- Part of a slip clutch in a robot joint's brake: it presses a friction lining onto a steel star and must turn with the shaft.
- Shaft: Ø25 with two flats, 24 mm apart. The plate must slide along it freely as the linings wear.
- Lining on one side: Ø25.2 to Ø40, friction 0.4.
- Disc spring on the other side: its Ø39.6 rim pushes with 223 N.
- The clutch slips at 2.9 N m; half of that passes through this plate.
- Dry, indoor, some lining dust. Each clutch's slip torque is set and tried at assembly.
- 1,500 a year.

A flat ring does the whole job, so it is laser cut from 304 sheet and tumbled to take off the burr that would score the lining. No tool is needed, and stainless won't rust onto the shaft.

The outside is Ø40, the same as the lining, so the spring's rim at Ø39.6 still has plate and lining under it. The hole is Ø25.2 with two flats 24.2 mm apart: 0.1 mm of play a side lets the plate follow the wear.

The flats carry 1.45 N m. Each is 7 mm long, so the corners bear about 1.45 / (2 × 0.0035) = 210 N. The sheet is 1.2 mm thick. The spring pushes near the rim and may dish the plate slightly, which shifts the slip torque; the trial at assembly takes that up.

CAD program (OpenSCAD, mm):

```openscad
// Large pressure plate. Turns with the shaft, on its flats, and presses the upper lining on the star.

$fn = 96;
eps = 0.01;

shaft_d = 25;
lining_d = 40;
plate = 1.2;
flats = 24;

module hole() {
    intersection() {
        circle(d = shaft_d + 0.2);
        square([lining_d, flats + 0.2], center = true);
    }
}

difference() {
    cylinder(d = lining_d, h = plate);
    translate([0, 0, -eps])
        linear_extrude(plate + 2 * eps)
            hole();
}
```
